Close the rear end of a small drive unit, which is also one of its two feet. Datum: the work surface, mid-width, at the outer face.

- The frame behind has two M2 threads, 5 deep, at 7.5 either side and 12.5 up. Its end face is 4 in from the outer face. A sleeve 22.6 wide, from 1 to 25.6 up, must be covered.
- A panel socket sits 11 up: M8 x 0.5 body, 4.5 long, with upright flats 7.2 apart that fix its angle, and a ring nut 10.5 x 2 inside.
- A 3.7 sprung pin pushes with up to 12 N, 23 up, its tip 2 inside the outer face.
- Stand adapters grip a 23 width by upright grooves 1.4 wide and 1 deep, 2 from the outer face.

It stands on flat work, or along round bars up to 70 in diameter. A hand may load its top with 50 N. 10,000 a year.

Grooves, pockets and feet on one 4 mm plate suit zinc die casting: at 10,000 a year nearly all of it comes from the tool, with a slide for each side groove. Nickel plating takes the wear of standing on steel.

The plate is 23 wide and 26.7 high, so it covers the sleeve and holds it 1 mm clear of flat work. Underneath, a shallow V rises 0.7 mm over a half width of 6.5. Its flanks lean 6.1° and touch bars up to about 2 x 6.5 / sin 6.1° = 122 mm; flat feet remain on both sides. Thin bars set the crest's height: 1 up, with flanks at 8.7°, it would be level with the sleeve's underside, and a 10 mm bar would clear the sleeve by only 5 x (1 / cos 8.7° - 1) = 0.06, which tolerances can use up. At 0.7 on both of the unit's feet, every bar clears the sleeve by at least 0.3. The front foot's designer is asked for the same 0.7 crest before the tool is made: left at 1, that foot would keep the 0.06 at its end of the sleeve, and the unit would not lie level on a bar.

The socket's hole has two flats 7.3 apart, in a wall thinned to 1.8. The 11 mm pocket behind it hides the ring nut and leaves 0.9 of metal beside the screw holes.

Countersinks sink the two M2 heads. The pin gets a blind hole, 3.95 wide at the mouth and 2 deep, slightly tapered for the casting.

CAD program (build123d, mm):

```python
"""Rear plate. The socket's hole has two flats, which fix the socket's angle; its ring nut lies in a pocket."""

import math
from build123d import *
from build123d import draft as draft_faces

ADD, CUT, KEEP = Mode.ADD, Mode.SUBTRACT, Mode.INTERSECT
SIDES = (1, -1)
DRAFT, RIB_DRAFT = 1, 0.5
GAP = 0.1  # play of the socket's body in its hole, on the diameter and across the flats
PLUNGER_Z, PLUNGER_D, PLUNGER_SEAT = 23, 3.7, 2
DRIVE_HALF = 11.5
DRIVE_H = 26.7
PLATE_T = 4
PLATE_VEE, PLATE_CHAMFERS, PLATE_GROOVE = (6.5, 0.7), (0.5, 0.8), (1.4, 1)  # the V's crest lies 0.3 under the sleeve, to keep thin bars off it
PLATE_SCREWS = [(side * 7.5, 12.5) for side in SIDES]
SOCKET_THREAD = (8, 0.5)
SOCKET_Z = 11
SOCKET_FLATS = 7.2
SOCKET_NUT_D = 10.5
SOCKET_WALL = 1.8
ALONG_X, DOWN = Rot(0, 90, 0), Rot(180, 0, 0)


def tan(degrees):
    return math.tan(math.radians(degrees))


def polygon(plane, points):
    """A sketch through points (u, v), or (u, v, corner radius)."""
    area = sum(a[0] * b[1] - b[0] * a[1] for a, b in zip(points, [*points[1:], points[0]]))
    with BuildSketch(plane) as sketch:
        Polygon(*[p[:2] for p in points[:: 1 if area > 0 else -1]], align=None)
        for u, v, radius in (p for p in points if len(p) > 2 and p[2]):
            fillet(sketch.vertices().sort_by_distance((u, v, 0))[0], radius)
    return sketch.sketch


def span(middle, size):
    return (middle - size / 2, middle + size / 2)


def upright(points):
    """A closed outline from its half on +u."""
    return [*points, *[(-p[0], *p[1:]) for p in points[::-1] if p[0]]]


def pad(points, z, draft=0, mode=ADD, edge=0, plane=Plane.XY):
    """An outline (x, y), extruded from z[0] to z[1]; it narrows by the draft on its way, and its far end has edges of radius edge."""
    way, turn = (1, Location()) if z[1] > z[0] else (-1, DOWN)
    with BuildPart() as boss:
        extrude(polygon(Plane.XY, [(x, way * y, *radius) for x, y, *radius in points]), abs(z[1] - z[0]))
        if draft:
            draft_faces(boss.faces().sort_by(Axis.Z)[1:-1], Plane.XY, draft)
        if edge:
            fillet(boss.faces().sort_by(Axis.Z)[-1].edges(), edge)
    add(plane.offset(z[0]) * (turn * boss.part), mode=mode)


def block(x, y, z, r=0, draft=0, mode=ADD, edge=0):
    pad([(x[0], y[0], r), (x[1], y[0], r), (x[1], y[1], r), (x[0], y[1], r)], z, draft, mode, edge)


def pad_x(points, x, draft, mode=ADD):
    """An outline (y, z), extruded from x[0] to x[1]; it narrows by the draft on its way."""
    pad(points, x, draft, mode, plane=Plane.YZ)


def rods(places, d, x, mode=ADD, draft=0):
    """Round bosses or holes along x, at places (y, z), of diameter d at x[0]."""
    length = abs(x[1] - x[0])
    with Locations(*[Pos(sum(x) / 2, y, z) * Rot(0, math.copysign(90, x[1] - x[0]), 0) for y, z in places]):
        if draft:
            Cone(d / 2, d / 2 - length * tan(draft), length, mode=mode)
        else:
            Cylinder(d / 2, length, mode=mode)


def turned(profile, at=Location(), mode=ADD):
    """A profile (r, z), revolved about the z axis of at."""
    revolve(at * polygon(Plane.XZ, profile), Axis.Z.located(at), mode=mode)


def end_plate():
    """With V feet, side grooves for the stand adapters, and countersinks in the face x = 0."""
    (vee, apex), (low, high) = PLATE_VEE, PLATE_CHAMFERS
    with BuildPart() as plate:
        pad_x(upright([(0, apex), (vee, 0), (DRIVE_HALF - low, 0), (DRIVE_HALF, low), (DRIVE_HALF, DRIVE_H - high), (DRIVE_HALF - high, DRIVE_H)]), (PLATE_T, 0), RIB_DRAFT)
        for side in SIDES:
            block(span(PLATE_T / 2, PLATE_GROOVE[0]), (side * (DRIVE_HALF - PLATE_GROOVE[1]), side * DRIVE_HALF), (0, DRIVE_H), mode=CUT)
        for y, z in PLATE_SCREWS:
            turned([(0, 0), (2.25, 0), (2.25, 0.1), (1.2, 1.15), (1.15, PLATE_T), (0, PLATE_T)], Pos(0, y, z) * ALONG_X, CUT)
    return plate.part


axis = [(0, SOCKET_Z)]
with BuildPart() as plate:
    add(end_plate())
    with BuildPart(mode=CUT):
        rods(axis, SOCKET_THREAD[0] + GAP, (0, SOCKET_WALL))
        block((0, SOCKET_WALL), span(0, SOCKET_FLATS + GAP), (0, DRIVE_H), mode=KEEP)
    rods(axis, SOCKET_NUT_D + 0.5, (SOCKET_WALL, PLATE_T), CUT, -2)
    rods([(0, PLUNGER_Z)], PLUNGER_D + 0.25, (0, PLUNGER_SEAT), CUT, DRAFT)

result = plate.part
```
